Both poles of a 240 V, 200 A breaker must open together. This part joins their two contact arms, insulates them from each other and turns them 24°. Arcs burn close by. Sizes are in mm from its axis and mid-plane.

- Bearings of 12.25 bore, in partitions 23.2 to 28.8 either side.
- Arms at ±45, 6 thick and 14 high, turn about the same axis on 4 mm pins. Each needs 2.5° of wipe, and 12° of lift on a short circuit.
- A spring on each arm, 11.5 outside, stands 12 ahead, from 6 to 21 above the axis. It pushes with 100 N, which gives 33 N at the contacts, 36 ahead.
- A driving link, 2.5 thick, on the mid-plane: its 4 mm pin is 30 ahead and 15 below, and its line passes 32.6 from the axis.
- A steel sheet lies 21 below.
- When open, a stop meets it 11.8 behind and 12.9 below.

We build 60,000 breakers a year.

The bar touches both live arms and sits near their arcs, so it is compression moulded in BMC, which insulates and doesn't melt.

- **Journals:** 12 mm, between a 45.6 mm wide centre block and two arm holders 18 mm wide.
- **Arm pockets:** open below, so arm and spring go in from there. The roof behind the pin ends the wipe; the higher roof in front allows the 12° of lift. A round tower with a 3 mm roof backs each spring.
- **Crank:** two cheeks straddle the link, with about 3 mm between them at its pin. The contacts load that pin with 2 × 33 × 36 / 32.6 = 73 N, only 73 / (2 × 8.5 × 4) = 1.1 MPa in the moulding. The cheeks pass 1 mm above the steel sheet.
- **Heel:** the centre block reaches 16 mm behind the axis and lands on the stop.

The pin holes lie across the mould's draw, so they are drilled, at 4.1 mm. Those for the arms are blind, so no metal joins the poles.

The part in build123d (millimetres):

```python
"""Crossbar."""

from math import cos, radians, tan
from build123d import *

PIN_D = 4
DRAFT, CU = 1, 3  # on mouldings; thickness of copper bars
WALL = 4
FLOOR = CU
POLE_W = 34
BAY_W = 48
POLE_X = (BAY_W + POLE_W) / 2 + WALL
POLES = (-POLE_X, POLE_X)
PIVOT_Z = 26
SHAFT_D = 12
WIPE = 2.5
BLOW_OPEN = 12
ARM_T = 6
ARM_H = 14
HOLDER_W, HOLDER_BACK, HOLDER_TOP, HEEL = 18, 13, 13.5, 16
DOWEL_HOLE = PIN_D + 0.1
CONTACT_SEAT = (12, 6)
CONTACT_SPRING = dict(wire=1.6, outer=11.5, active_coils=4, free_length=21, fitted_length=15)  # 34 N at the tips
CRANK = Vector(30, -15)
CRADLE_T = 2.5
EYE_R = 5
CRANK_W = 9
UP = (Align.CENTER, Align.CENTER, Align.MIN)


def drafted(w, l, h, r=1.5):
    """A moulded block on z = 0 that narrows toward z = h."""
    with BuildPart() as part:
        with BuildSketch(Plane.XY if h > 0 else -Plane.XY):
            RectangleRounded(w, l, r)
        extrude(amount=abs(h), taper=DRAFT)
    return part.part


def peg(d, h):
    """A moulded peg or cored hole on z = 0 that narrows toward z = h."""
    with BuildPart(Plane.XY if h > 0 else -Plane.XY) as part:
        Cone(d / 2, d / 2 - abs(h) * tan(radians(0.6 * DRAFT)), abs(h), align=UP)
    return part.part


def arm_pockets():
    """Their roofs stop the arm: behind the pin at the end of its wipe, in front when it is blown open."""
    (y, z), h = CONTACT_SEAT, ARM_H / 2
    with BuildPart() as pockets:
        with Locations(*[(x, y, -h) for x in POLES]):
            add(drafted(ARM_T + 0.8, 60, ARM_H + HOLDER_BACK * tan(radians(WIPE))))
            add(peg(CONTACT_SPRING["outer"] + 1, h + z + CONTACT_SPRING["fitted_length"]))
            with Locations((0, HOLDER_W / 2)):
                add(drafted(ARM_T + 0.8, HOLDER_W, h + z / cos(radians(BLOW_OPEN)) + (y + HOLDER_W / 2) * tan(radians(BLOW_OPEN))))
    return pockets.part


def crank_cheeks(outline):
    """Two drafted cheeks beside the lower link, cut to an outline seen from the side."""
    with BuildPart() as cheeks:
        with Locations((0, CRANK.X)), GridLocations(CRANK_W + CRADLE_T, 0, 2, 1):
            add(drafted(CRANK_W, 2 * CRANK.X, -PIVOT_Z))
        extrude(Plane.YZ * outline, BAY_W, both=True, mode=Mode.INTERSECT)
    return cheeks.part


def crossbar_moulding():
    y, z = CONTACT_SEAT
    with BuildSketch() as crank:
        SlotCenterPoint(CRANK / 2, CRANK, 2 * EYE_R)
    with BuildSketch() as plan:
        with Locations((0, -HEEL)):
            Rectangle(BAY_W - 2.4, HEEL + ARM_H / 2, align=(Align.CENTER, Align.MIN))
        with Locations(*[(x, -HOLDER_BACK) for x in POLES]):
            Rectangle(HOLDER_W, HOLDER_BACK + y + HOLDER_W / 2, align=(Align.CENTER, Align.MIN))
    with BuildPart() as bar:
        extrude(plan.sketch, ARM_H / 2, taper=DRAFT)
        mirror(about=Plane.XY, mode=Mode.REPLACE)
        for face, h in zip(plan.faces().sort_by(Axis.X), (HOLDER_TOP, SHAFT_D / 2 + 0.5, HOLDER_TOP)):
            extrude(face, h, taper=DRAFT)
        with GridLocations(POLE_X + HOLDER_W / 2 + WALL, 0, 2, 1):
            Cylinder(SHAFT_D / 2, HOLDER_W, rotation=(0, 90, 0))
        add(crank_cheeks(crank.sketch))
        with Locations(*[(x, y, HOLDER_TOP) for x in POLES]):
            add(peg(HOLDER_W - 0.6, z + CONTACT_SPRING["fitted_length"] + FLOOR - HOLDER_TOP))
        add(arm_pockets(), mode=Mode.SUBTRACT)
    return bar.part


with BuildPart() as bar:
    add(crossbar_moulding())
    with Locations(*[(s * (POLE_X - 1), 0) for s in (-1, 1)]):
        Cylinder(DOWEL_HOLE / 2, HOLDER_W + 2, rotation=(0, 90, 0), mode=Mode.SUBTRACT)
    with Locations(Plane.YZ), Locations(CRANK):
        Hole(DOWEL_HOLE / 2)

result = bar.part
```
